- Job: stiffen the free, sloping edge of a spacecraft's front panel against bending out of its plane, and carry a small sun sensor that looks outwards past that edge.
- Panel: sandwich with aluminium skins. The edge is 905 mm long and leans 23° from upright; its lower end is level with the top deck.
- The deck's blanket billows up to 23 mm above the deck.
- The stiffener goes on the panel's inner skin, which can't take more inserts there.
- Sensor: 120 g, base 64 × 36 mm.
- Launch vibration, then vacuum.
- Two a year, one for each edge.

Depth behind the panel is what stiffens its edge. I stand a 60 × 25 mm rectangular tube on its narrow side: that way its second moment is 110,000 mm⁴, four times what it would be lying flat. With a 1.5 mm wall it weighs 0.55 kg.

No inserts means adhesive, and the 25 mm side gives a bond line along the whole length. The tube lies flush with the panel's edge, so its 60 mm side faces outwards and takes the sensor's 36 mm base with room to spare.

It is 820 mm long, centred on the edge. That stops it 42 mm short at each end and keeps its square-cut lower corner about 29 mm above the deck, over the blanket. Aluminium 6063-T6 tube expands with the skins it is bonded to. Two saw cuts finish it.

The part in build123d (millimetres):

```python
"""Brace."""

from build123d import *

BRACE_W = 25
BRACE_D = 60
BRACE_WALL = 1.5
BRACE_L = 820


def corners(width, length, at=(0, 0)):
    return [(at[0] + i * width / 2, at[1] + j * length / 2) for i, j in ((-1, -1), (1, -1), (1, 1), (-1, 1))]


def outline(points, plane=Plane.XY, radii=()):
    """A polygon as a sketch; radii lists (corner, radius)."""
    area = sum(a[0] * b[1] - a[1] * b[0] for a, b in zip(points, [*points[1:], points[0]]))
    with BuildSketch() as sketch:
        Polygon(*(points if area > 0 else points[::-1]), align=None)
        for corner, radius in radii:
            fillet(sketch.vertices().sort_by_distance((*corner, 0))[0], radius)
    return plane * sketch.sketch


def box_tube(width, depth, wall, length, start=0):
    extrude(outline(corners(width, depth), Plane.XY.offset(start), [(c, wall) for c in corners(width, depth)]), length)
    extrude(outline(corners(width - 2 * wall, depth - 2 * wall), Plane.XY.offset(start)), length, mode=Mode.SUBTRACT)


with BuildPart() as part:
    box_tube(BRACE_W, BRACE_D, BRACE_WALL, BRACE_L)

result = part.part
```
